This is the surface that users stand on for hack squats: a tilting plate, hinged at its lower edge. Positions are measured up the plate from the hinge axis.

- Hinge barrels are 24 mm across; the standing face lies 20 mm in front of their axis.
- Steel ribs, 22 mm deep, are welded across the back and should be hidden from the sides and top.
- A post, 40 mm wide, is welded to the middle of the top edge. It carries a back-rest hinge at 690 mm; stay at least 50 mm below that.
- Handles stand 334 mm each side of the centre.
- Room for both feet in any stance: at least 500 × 500 mm.
- Load: 4.1 kN through the feet, with the ribs behind.
- Adhesive matting covers the face; shoes that overhang the edges need grip there too.
- 500 a year, for damp garages.

With ribs behind it, the sheet only has to span between them, so 3 mm S355 is folded into a shallow tray, 580 mm wide and 588 long. It starts 12 mm above the hinge axis, clear of the barrels, and ends at 600, which leaves 90 mm for the post.

The top and both sides turn down by 28 mm. That hides the ribs, which reach 25 mm behind the face, and stiffens the edges. The lower edge stays open for the hinge. The inside bend radius is 3 mm, and the lips stop short at the corners so that each folds freely.

The face stays smooth: matting sticks to it, and ribs weld flat against the back. Grip on the lips comes from slanted bars, 1.2 mm high, at 50 mm pitch, left out where the post is welded. A turret press raises them one by one with a small tool, so 500 a year needs no large die. Powder coat finishes it.

CAD program (CadQuery, mm):

```python
"""Platform tread.

The origin is the middle of the lower edge, on the standing face: 12 mm up the plate from the hinge axis and 20 mm in front of it.
Y runs up the plate, and Z out of the face toward the user.
"""

import math

import cadquery as cq

WALL = 2
STEM = (40, 20, WALL)
TREAD_L, TREAD_W, TREAD_H, TREAD_STEP = 24, 6, 1.2, 25
PLATFORM_W = 580
PLATFORM_TOP = 600
PLATFORM_LIP = 28
SKIN = 3
SLEEVE_D = 24
PLATFORM_L = PLATFORM_TOP - SLEEVE_D / 2
X, Y, Z = cq.Vector(1, 0, 0), cq.Vector(0, 1, 0), cq.Vector(0, 0, 1)


def lip(edge, out, length, high, t, r):
    """Turns an edge of the sheet down through a right angle."""
    ro, s = r + t, math.sqrt(0.5)
    return (
        cq.Workplane(cq.Plane(edge, out, out.cross(Z)))
        .moveTo(0, 0)
        .threePointArc((ro * s, ro * s - ro), (ro, -ro))
        .lineTo(ro, -high)
        .lineTo(r, -high)
        .lineTo(r, -ro)
        .threePointArc((r * s, r * s - ro), (0, -t))
        .close()
        .extrude(length / 2, both=True)
    )


def emboss(sheet, plane, places, t):
    """Raises a tread bar at each place of the sheet; in metal of thickness t, it is hollow behind."""
    bars = (
        cq.Workplane(plane)
        .pushPoints(places)
        .slot2D(TREAD_L + 2 * TREAD_H, TREAD_W + 2 * TREAD_H, PLATFORM_ROW_ANGLE)
        .extrude(TREAD_H, taper=45)
    )
    return sheet.union(bars).cut(bars.translate(plane.zDir * -t))


def tread_row(length):
    n = int(length / 4 / TREAD_STEP)
    return [(2 * i + 1) * TREAD_STEP for i in range(-n, n)]


PLATFORM_ROW, PLATFORM_ROW_ANGLE = 19, 15
TOP_TREADS = [x for x in tread_row(PLATFORM_W) if abs(x) > STEM[0]]

bend = 2 * SKIN
wide, long = PLATFORM_W - 2 * bend, PLATFORM_L - bend

p = cq.Workplane("XY").box(wide, long, SKIN).translate((0, long / 2, -SKIN / 2))
p = p.union(lip((0, long, 0), Y, wide, PLATFORM_LIP, SKIN, SKIN))
for k in (1, -1):
    p = p.union(lip((k * wide / 2, long / 2, 0), X * k, long, PLATFORM_LIP, SKIN, SKIN))

front = cq.Plane((0, PLATFORM_L, -PLATFORM_ROW), X, Y)
p = emboss(p, front, [(x, 0) for x in TOP_TREADS], SKIN)
for k in (1, -1):
    side = cq.Plane((k * PLATFORM_W / 2, long / 2, -PLATFORM_ROW), Y, X * k)
    p = emboss(p, side, [(y, 0) for y in tread_row(long)], SKIN)

result = p
```
